A wing nut closes the swinging jaw of a small clamp by pulling on a hinged bolt. The bolt's hinge pin is the datum.

- The pin is a 3 mm rivet across a channel 7.4 mm wide inside, whose floor is 7.2 mm below the pin. A rod ends 12 mm behind it.
- The bolt swings 16 degrees.
- It passes a slot 5.4 mm wide in the moving jaw. The jaw's outer face is 22 mm from the pin when closed and 34 mm when open. It leans from square to the bolt by 5 degrees when closed and by 6.5 degrees the other way when open.
- The nut is an M5 wing nut, 6.5 mm high with a hub 10 mm across, and must stay fully on the thread at full opening.
- A spring with a bore of 5.4 mm and an outside diameter of 6.6 mm sits round the bolt and needs a seat at the pin's end.
- The pull is up to 200 N; 30,000 are needed a year.

An M5 bolt follows from the nut, and it runs in the 5.4 mm slot with 0.2 mm a side. Cold heading in C10C suits a small piece with a thick end at this volume, and the thread is rolled.

The eye is a plain cylinder, 7 mm across and 8 mm long, with a 3.2 mm cross hole. It fits the channel with 0.2 mm a side. Its farthest corner is 5.3 mm from the pin, so it swings clear of the floor and of the rod's end. A round, straight-sided head has no undercut for the heading die.

Where the eye meets the shank it leaves a shoulder 1 mm wide, and the spring stands on it.

The shank is 39 mm long and ends 43 mm from the pin. At full opening the nut's top is at about 40.5 mm, so it is still fully engaged. At 200 N the thread's 14.2 mm² carries 14 MPa in tension, and the eye's weakest section, about 17 mm², carries 12 MPa. Where the jaw leans, the nut bears on its hub's edge, 5 mm off the bolt's axis. The 1000 N mm that follow bend the thread, whose section modulus is 7.5 mm³, with 133 MPa. That makes about 150 MPa in all, and cold-worked C10C yields at about 300 MPa, so the bolt holds.

The model, in CadQuery:

```python
"""Eye bolt. Along z, with the origin in the eye."""

import cadquery as cq

PIN_D = 3
RIVET_PLAY = 0.2
BOLT_D = 5
BOLT_L = 39
BOLT_CHAMFER = 0.6
EYE_D, EYE_L, EYE_EDGE = 7, 8, 0.2

pin_hole = (
    cq.Workplane("XZ")
    .circle((PIN_D + RIVET_PLAY) / 2)
    .extrude(EYE_L / 2, both=True)
)

bolt = (
    cq.Workplane("XY")
    .cylinder(EYE_L, EYE_D / 2)
    .edges("%CIRCLE")
    .fillet(EYE_EDGE)
    .faces(">Z")
    .workplane()
    .circle(BOLT_D / 2)
    .extrude(BOLT_L)
    .faces(">Z")
    .edges()
    .chamfer(BOLT_CHAMFER)
    .cut(pin_hole)
)

result = bolt
```
